- Closes one end of a hydrophone's ceramic tube and holds it central in its case.
- Ceramic: 18 mm outside, 14 mm bore, 40 mm long. The air inside must stay in.
- Case: PVC, 27 mm bore, same axis. The bore ends 77 mm in, at a step down to 24.8 mm; the outer face of the plug that goes in first stops there.
- Resin is later poured round the outside of the ceramic, between two of these parts.
- Two 1 mm leads come out endwise, one from the ceramic's inner face and one from its outer face. They carry small signals and must not touch.
- Works about 250 mm under the sea.
- Both ends of the ceramic use the same part: 80 a year.

The plug has to fit two bores on one axis, so it is turned, in PVC. That insulates the leads and takes the same cement as the case.

The body is 26.9 mm across and 11 mm long. A nose 13.9 mm across and 3 mm long enters the ceramic. Both have 0.1 mm of play for adhesive. The ceramic's end rests on the flat shoulder between them, which gives the bond a face to seal on. With the first plug against the case's step, its 11 mm body sets the ceramic's position along the case.

One 2.5 mm hole runs up the middle for the inner lead. A second lies 10.4 mm off the axis. Its inner edge is then at 9.15 mm, just clear of the ceramic's 9 mm radius, and 1.8 mm of wall is left outside it. The holes are stopped with epoxy, so the air stays in and the resin stays out.

CAD program (build123d, mm):

```python
"""Element plug. Carries one end of the ceramic tube and shuts the air in it; the holes for the leads are stopped with epoxy."""

from build123d import *

EDGE = 0.5  # broken edges
CASE_BORE = 27
CEMENT = 0.1  # play of a cemented or bonded seat
PIEZO_BORE = 14
ELEMENT_L, ELEMENT_SPIGOT, LEAD_D, LEAD_R = 11, 3, 2.5, 10.4
UP = (Align.CENTER, Align.CENTER, Align.MIN)
Z = Vector(0, 0, 1)


def outline(*points):
    """The half section of a round piece about Z, from (radius, z) corners; a third number makes that side an arc."""
    with BuildSketch(Plane.XZ) as half:
        with BuildLine():
            for a, b in zip(points, points[1:] + points[:1]):
                RadiusArc(a[:2], b[:2], b[2]) if len(b) > 2 else Line(a[:2], b)
        make_face()
    return half.sketch


def hole(at, along, d, depth, point=False):
    """A hole from a point inward; a blind drilled one ends in the drill's point."""
    with Locations(Plane(at, z_dir=along)):
        Cylinder(d / 2, depth, align=UP, mode=Mode.SUBTRACT)
        if point:
            with Locations((0, 0, depth)):
                Cone(d / 2, 0, 0.3 * d, align=UP, mode=Mode.SUBTRACT)


r, nose = (CASE_BORE - CEMENT) / 2, (PIEZO_BORE - CEMENT) / 2
with BuildPart() as plug:
    revolve(outline((0, 0), (r - EDGE, 0), (r, EDGE), (r, ELEMENT_L), (nose, ELEMENT_L), (nose, ELEMENT_L + ELEMENT_SPIGOT - EDGE),
                    (nose - EDGE, ELEMENT_L + ELEMENT_SPIGOT), (0, ELEMENT_L + ELEMENT_SPIGOT)))
    hole((0, 0, 0), Z, LEAD_D, ELEMENT_L + ELEMENT_SPIGOT)
    hole((0, LEAD_R, 0), Z, LEAD_D, ELEMENT_L)

result = plug.part
```
